- Dead weight and motor frame in a lab mixer's base; the rest weighs 1.5 kg, of 4.5 kg allowed.
- Weight, acting 42 mm inside the feet, must resist three times the head's rocking couple of 0.45 N m.
- Datum: underside z 0, centre line x 0, y forward; mm.
- Tub: pads at (±52,−2), (±42,−42), (0,34); M5 screws, 8 deep, at the first pair.
- Room: x ±59 from y −56 to 6, ±50 at y 43, then ±26 to y 70.
- Motor plate: underside z 56.5; M5 screws enter 10 at (±42,−42), (−42,6), an M5 stud 8 at (39,0).
- Motor below it: x ±30.5, y −53 to 11, to z 26.5; coil and bracket x ±18, y −38 to 22, to z 17.5; bearing and shaft, 20 across, (0,−31), z 11.5; stud heads, 7 across, (±24,−31), z 23.7.
- Absorbs 20 W motor heat; seepage must drain.
- Mains motor: the motor plate is earthed and must earth this part too, as the tub's M5 screws can be touched from below.
- 10,000 a year.

Weight is the first task, and cast iron gives it cheaply in a shape that also serves as the frame. About 315 cm³ × 7.2 g/cm³ = 2.3 kg brings the machine to 3.8 kg. That resists 37 N × 0.042 m = 1.6 N m, 3.5 times the rocking couple.

A slab 25 mm high fills the room on the floor and leaves 1.5 mm under the motor's bracket. Two cheeks carry the motor plate, 2.5 mm or more clear of the stator. A well 15.5 mm deep takes the coil and lower bearing, 2 mm clear of the shaft's end, and two shallow pockets clear the stud heads. A 6 mm hole drains the well.

It is sand-cast on its flat underside, with at least 2° of draft. Only the cheeks' tops are faced, as they set the motor's height. Six M5 holes are tapped 12 mm deep, beyond the reach of every screw. Black paint keeps rust off. It goes on before facing and tapping, so that the cheeks' tops and the threads stay bare and the motor plate earths the casting. Paint there could leave the lower screws' heads live after a fault.

The part in CadQuery (millimetres):

```python
"""Ballast."""

import math
import cadquery as cq

WALL = 3
BOTTOM = 7.5
FLOOR = BOTTOM + WALL
BALLAST_SCREWS = [(-52, -2), (52, -2)]
AXIS_Y = -31
BALLAST_Z, SLAB_H, SLAB = FLOOR + 1, 25, [(57, -55.5), (57.5, 5), (48, 43), (25, 43), (23, 68)]
CHEEK_X, CHEEK_Y, CHEEK_W, CHEEK_L = 42, -18, 18, 64
WELL_AT, WELL_SIZE, WELL_DRAIN_D = (0, AXIS_Y + 21), (42, 72, 15.5), 6
BALLAST_TAP = (5, 0.8, 12)
MOTOR_STUDS = 48
PLATE_Z = 68
PLATE_SCREWS, PILLAR_AT = [(-42, -42), (42, -42), (-42, 6)], (39, 0)
BALLAST_H = PLATE_Z - BALLAST_Z


def tan(degrees):
    return math.tan(math.radians(degrees))


def tapped(d, pitch, depth):
    """A blind tapped hole downward from the origin, drilled three pitches deeper."""
    core, drilled = (d - pitch) / 2, depth + 3 * pitch
    profile = [
        (0, 0),
        (d / 2, 0),
        (d / 2, -depth),
        (core, -depth),
        (core, -drilled),
        (0, -drilled - core / tan(59)),
    ]
    return cq.Workplane("XZ").polyline(profile).close().revolve(360, (0, 0), (0, 1)).val()


def ballast_casting(stock=0):
    """Gives the mixer its mass and soaks up the motor's heat. The plate lies on the two cheeks."""
    outline = [*SLAB, *[(-x, y) for x, y in SLAB[::-1]], SLAB[0]]
    slab = cq.Sketch().polygon(outline).vertices().fillet(6)
    cheeks = (
        cq.Sketch()
        .push([(-CHEEK_X, CHEEK_Y), (CHEEK_X, CHEEK_Y)])
        .rect(CHEEK_W, CHEEK_L)
        .reset()
        .vertices()
        .fillet(5)
    )
    casting = (
        cq.Workplane("XY")
        .placeSketch(slab)
        .extrude(SLAB_H, taper=3)
        .union(
            cq.Workplane("XY", origin=(0, 0, SLAB_H))
            .placeSketch(cheeks)
            .extrude(BALLAST_H + stock - SLAB_H, taper=2)
        )
    )

    # well for the motor's coil and lower bearing
    casting = casting.cut(
        cq.Workplane("XY", origin=(*WELL_AT, SLAB_H))
        .workplane(invert=True)
        .placeSketch(cq.Sketch().rect(*WELL_SIZE[:2]).vertices().fillet(6))
        .extrude(WELL_SIZE[2], taper=3)
    )
    flats = casting.faces("|Z")
    well, deck = flats.faces(">Z[1]"), flats.faces(">Z[2]")
    edges = [*well.edges().vals(), *(edge for wire in deck.val().innerWires() for edge in wire.Edges())]
    casting = casting.newObject(edges).fillet(3)

    # room for the heads of the motor's studs
    room = cq.Solid.makeCone(5.2, 5.8, 3)
    return casting.cut(
        cq.Workplane("XY", origin=(0, AXIS_Y, SLAB_H - 3))
        .pushPoints([(-MOTOR_STUDS / 2, 0), (MOTOR_STUDS / 2, 0)])
        .eachpoint(lambda loc: room.moved(loc), True)
    )


tap = tapped(*BALLAST_TAP)
tap_up = tap.rotate(cq.Vector(0, 0, 0), cq.Vector(1, 0, 0), 180)

ballast = (
    ballast_casting()
    .cut(
        cq.Workplane("XY", origin=(0, 0, BALLAST_H))
        .pushPoints([*PLATE_SCREWS, PILLAR_AT])
        .eachpoint(lambda loc: tap.moved(loc), True)
    )
    .cut(
        cq.Workplane("XY")
        .pushPoints(BALLAST_SCREWS)
        .eachpoint(lambda loc: tap_up.moved(loc), True)
    )
    .cut(cq.Workplane("XY", origin=(*WELL_AT, 0)).circle(WELL_DRAIN_D / 2).extrude(SLAB_H))
)

result = ballast
```
